This flange couples a robot's roll drive to its gripper and also limits the roll to 115 degrees each way, just beyond which it must stop dead. We need 200 a year.

Take the drive's output face as x = 0. The output is 35 mm across, with a 10 mm pilot bore and six M3 threads on a 27 mm circle. A fixed ring surrounds it up to x 3. From that ring a round screw head, 5.5 mm in diameter, stands out to x 5, at 25 mm from the axis; this is the fixed half of the stop. At mid-roll it is in line with one of the six threads.

The gripper's housing is a cup with a 57.6 mm bore that starts at x 3.5. It has four 3.4 mm radial holes at x 8.5, a quarter turn apart. Inside it the gripper's motor begins at x 12. Peak torque is 7 N m, and the held load bends the joint with about 3 N m.

There are only 12 mm between output and motor, so centring, stop and fastening have to share one disc. I mill it from 6061 from both sides and drill the rim in a jig.

A 35 mm hub, 3.5 mm high, carries the disc past the fixed ring with 0.5 mm to spare. A 9.96 mm pilot centres it. Next comes a 2 mm layer with a curved track, 6.5 mm wide on the 25 mm radius. The 5.5 mm head meets the track's ends about 1 degree beyond 115. The head's tip keeps 0.5 mm from the track's floor.

The main disc is 57.45 mm across, a close slide in the cup, and ends at x 11.5. It is hollowed from the gripper's side to save mass at the arm's end, leaving a thin rim, a 1.5 mm floor over the track, and four round lugs for the radial M3 threads. Those see 7 / 0.029 / 4 = 60 N each from the torque. The bending adds up to 3 / 0.058 = 52 N along the axis on two opposite ones, which makes 80 N together, still little for an M3. Six countersunk M3 hold the hub to the output.

The model, in CadQuery:

```python
"""Tool flange."""

import math
import cadquery as cq

PITCH = {2: 0.4, 3: 0.5, 4: 0.7, 5: 0.8, 6: 1, 8: 1.25}
CLEAR = {2: 2.4, 3: 3.4, 4: 4.5, 5: 5.5, 6: 6.6, 8: 9}
SINK = 2.24  # ISO 10642 head, in diameters
SLIP = 0.04  # off a spigot
LEAD_IN = 0.3
OUTPUT_D = 35
OUTPUT_PCD = 27
CASE_PCD = 50
PILOT_D, PILOT_L = 10, 2
TRACK_W = 6.5
HORN_R = 27
LIMITS = [(-180, 150), (0, 200), (0, 180), (-90, 90), (-90, 90), (-115, 115)]
GRIP_CUP_X, FLANGE_X, FLANGE_T, FLANGE_WEB, FLANGE_RECESS, FLANGE_LUG_D, FLANGE_PLAY = 3.5, 5.5, 6, 1.5, 53, 14, 0.15
GRIP_BORE = 57.6


def circle(d, count, first=0):
    """Evenly spaced points on a circle."""
    turns = [math.radians(first + 360 * k / count) for k in range(count)]
    return [(d / 2 * math.cos(t), d / 2 * math.sin(t)) for t in turns]


OUTPUT_SIX = circle(OUTPUT_PCD, 6)


def across(x):
    """A workplane square to the axis, looking along +X."""
    return cq.Workplane("YZ", origin=(x, 0, 0))


def arc_slot(plane, radius, start, end, width):
    """The outline of a curved slot about the workplane's origin, between two angles."""

    def at(r, angle, along=0):
        t = math.radians(angle)
        return (r * math.cos(t) - along * math.sin(t), r * math.sin(t) + along * math.cos(t))

    inner, outer, middle = radius - width / 2, radius + width / 2, (start + end) / 2
    return (
        plane.moveTo(*at(outer, start))
        .threePointArc(at(outer, middle), at(outer, end))
        .threePointArc(at(radius, end, width / 2), at(inner, end))
        .threePointArc(at(inner, middle), at(inner, start))
        .threePointArc(at(radius, start, -width / 2), at(outer, start))
        .close()
    )


def horns(x, start, end, thickness):
    """A disc, less the track of a stop pin that runs between two angles."""
    track = arc_slot(across(x), CASE_PCD / 2, start, end, TRACK_W).extrude(thickness)
    return across(x).circle(HORN_R).extrude(thickness).cut(track)


def radial_screws(d):
    """Where the gripper cup is screwed to the tool flange: point and outward direction."""
    return [((FLANGE_X + FLANGE_T / 2, y, z), (0, y, z)) for y, z in circle(d, 4)]


pilot = across(0).circle((PILOT_D - SLIP) / 2).extrude(-PILOT_L).faces("<X").edges().chamfer(LEAD_IN)
plate = (
    across(FLANGE_X)
    .circle((GRIP_BORE - FLANGE_PLAY) / 2)
    .extrude(FLANGE_T)
    .faces(">X")
    .edges()
    .chamfer(LEAD_IN)
)
recess = (
    cq.Sketch()
    .circle(FLANGE_RECESS / 2)
    .parray(FLANGE_RECESS / 2, 0, 360, 4)
    .circle(FLANGE_LUG_D / 2, mode="s")
    .reset()
    .vertices()
    .fillet(6.5)
)

flange = (
    across(0)
    .circle(OUTPUT_D / 2)
    .extrude(GRIP_CUP_X)
    .union(pilot)
    .union(horns(GRIP_CUP_X, *LIMITS[5], FLANGE_X - GRIP_CUP_X))
    .union(plate)
    .cut(across(FLANGE_X + FLANGE_WEB).placeSketch(recess).extrude(FLANGE_T))
)

# countersunk screws into the output
flange = (
    flange.copyWorkplane(across(FLANGE_X + FLANGE_WEB))
    .pushPoints(OUTPUT_SIX)
    .cskHole(CLEAR[3], SINK * 3, 90, FLANGE_X + FLANGE_WEB)
)

# blind threads, with the core hole two pitches deeper
for point, out in radial_screws(GRIP_BORE):
    side = cq.Workplane(cq.Plane(origin=point, xDir=(1, 0, 0), normal=out))
    flange = flange.copyWorkplane(side).cboreHole(3 - PITCH[3], 3, 5.6, 5.6 + 2 * PITCH[3])

result = flange
```
